Upper bearing carrier for a vertical motor, 150 a year. Heights are from a ledge inside the aluminium housing.

Below the ledge the housing is bored to 136 mm, true to the stator; above it, to 160 mm. The ledge has M5 threads on 74 mm radius: four at 45 degrees and every 90 on, and one at 75 for the earth screw.

The bearing, 25 x 52 x 15 mm, spans from 13 mm below to 2 mm above. It must slide as the parts warm by some 55 K (estimate), under a wave spring 2.4 mm high that pushes with 100 N. The rotor's air gap is only 0.35 mm. The shaft is 25 mm thick up to 4 mm above the ledge, then 12.

The winding ends 29 mm below. Its leads and a thermistor's come up through two grommets, made for 14 mm holes in a 1.5 mm panel. On top stand an encoder, with M3 screws 63 mm apart across the axis, and a terminal block, with M3 screws 54 mm apart.

With a 0.35 mm air gap, the bearing must stay centred hot and cold. The shield is therefore aluminium like its housing: a steel one would gain 136 x 0.000011 x 55 = 0.08 mm of play in the bore. It is turned, with spigot and bearing seat in one chucking.

The 135.98 mm spigot enters the bore by 5 mm, and a 159 mm plate, 12 mm thick, rests on the ledge. The 52 mm seat sits in a 72 mm boss that reaches 15 mm down, 14 mm clear of the winding. The seat goes 2 mm lower than the bearing, which leaves it room to slide, and ends 4.4 mm above the ledge to hold the spring. A 28 mm hole lets the shaft through.

For the grommets, two 22 mm pockets from above leave a 1.5 mm floor with a 14 mm hole. The top also has the M3 threads for encoder and terminal block.

The part in build123d (millimetres):

```python
"""End shield."""

import math
from build123d import *

DOWN = (Align.CENTER, Align.CENTER, Align.MAX)
CUT = Mode.SUBTRACT


def polar(radius, *angles):
    return [(radius * math.cos(math.radians(a)), radius * math.sin(math.radians(a))) for a in angles]


def ring_of(radius, count, first=0):
    return polar(radius, *[first + k * 360 / count for k in range(count)])


EDGE = 0.5
SNUG = 0.02
G18, G14 = 9.73, 13.16  # pipe threads G1/8 and G1/4
PITCH = {3: 0.5, 4: 0.7, 5: 0.8, 6: 1, 8: 1.25, 10: 1.5, 16: 1.5, 20: 1.5, G18: 0.907, G14: 1.337}
CORE = {3: 2.5, 4: 3.3, 5: 4.2, 6: 5, 8: 6.8, 10: 8.5, 16: 14.5, 20: 18.5, G18: 8.8, G14: 11.8}
CLEAR = {3: 3.4, 4: 4.5, 5: 5.5, 6: 6.6, 8: 9}
B6205 = (25, 52, 15)
WAIST_D = 136
CHAMBER_D = 160
SHIELD_SCREWS = ring_of(74, 4, 45)
DEEP = {3: 7, 4: 9, 5: 12, 6: 18, 8: 18, 10: 20, G18: 8.5, G14: 12.5}  # depth of blind threads
SHIELD_T = 12
SHIELD_BOSS = 15
SHIELD_SPIGOT = 5
WAVE_SEAT = 4.4
SHIELD_OUT = [(72, -SHIELD_SPIGOT), (WAIST_D - SNUG, 0), (CHAMBER_D - 1, SHIELD_T)]  # centred in the waist, which is bored with the stator's seat
SHIELD_IN = [(B6205[1], WAVE_SEAT), (28, SHIELD_T)]
LEAD_HOLE, LEAD_WEB, LEAD_SEAT, LEAD_AT, PROBE_AT = 14, 1.5, 22, (-32, -44), (-50, -22)  # for grommets
EARTH_AT = polar(74, 75)[0]
ENCODER_SCREWS = ring_of(31.5, 2, 90)
BLOCK_AT = polar(52, 135)[0]
BLOCK_TURN = 45
BLOCK_EARS = 27
TERMINAL_SCREWS = [(BLOCK_AT[0] + x, BLOCK_AT[1] + y) for x, y in ring_of(BLOCK_EARS, 2, BLOCK_TURN)]


def contour(steps, z=0, way=1):
    """Radii and heights along a row of (diameter, upper end[, chamfer[, its length]]); way is -1 in a bore."""
    points, sizes = [], [None, *[s[0] for s in steps], None]
    for (d, top, *own), below, above in zip(steps, sizes, sizes[2:]):
        r, edge, lead = d / 2, (own or [EDGE])[0], (own or [EDGE])[-1]
        low, high = (d and (other is None or way * (d - other) >= 2 * edge) for other in (below, above))
        points += [(r - way * edge, z), (r, z + lead)] if low else [(r, z)]
        points += [(r, top - lead), (r - way * edge, top)] if high else [(r, top)]
        z = top
    return points


def turned(outside, inside=None, start=0, grooves=(), recesses=()):
    """A body of revolution, with grooves outside and recesses in its bore."""
    with BuildPart() as body:
        with BuildSketch(Plane.XZ):
            Polygon(*contour(outside, start), *contour(inside or [(0, outside[-1][1])], start, -1)[::-1], align=None)
            for d, z, width, side in [(*g, Align.MIN) for g in grooves] + [(*g, Align.MAX) for g in recesses]:
                with Locations((d / 2, z)):
                    Rectangle(8, width, align=(side, Align.MIN), mode=CUT)
        revolve(axis=Axis.Z)
    return body.part


def above(points, z):
    return [Pos(x, y, z) for x, y in points]


def holes(places, d, depth):
    with Locations(*places):
        Cylinder(d / 2, depth, align=DOWN, mode=CUT)


def tapped(places, size):
    holes(places, size, DEEP[size])
    holes(places, CORE[size], DEEP[size] + 3 * PITCH[size])


with BuildPart() as shield:
    add(turned(SHIELD_OUT, SHIELD_IN, -SHIELD_BOSS))
    holes(above([*SHIELD_SCREWS, EARTH_AT], SHIELD_T), CLEAR[5], SHIELD_T)
    holes(above([LEAD_AT, PROBE_AT], SHIELD_T), LEAD_HOLE, SHIELD_T + SHIELD_SPIGOT)
    holes(above([LEAD_AT, PROBE_AT], SHIELD_T), LEAD_SEAT, SHIELD_T + SHIELD_SPIGOT - LEAD_WEB)
    tapped(above(ENCODER_SCREWS + TERMINAL_SCREWS, SHIELD_T), 3)

result = shield.part
```
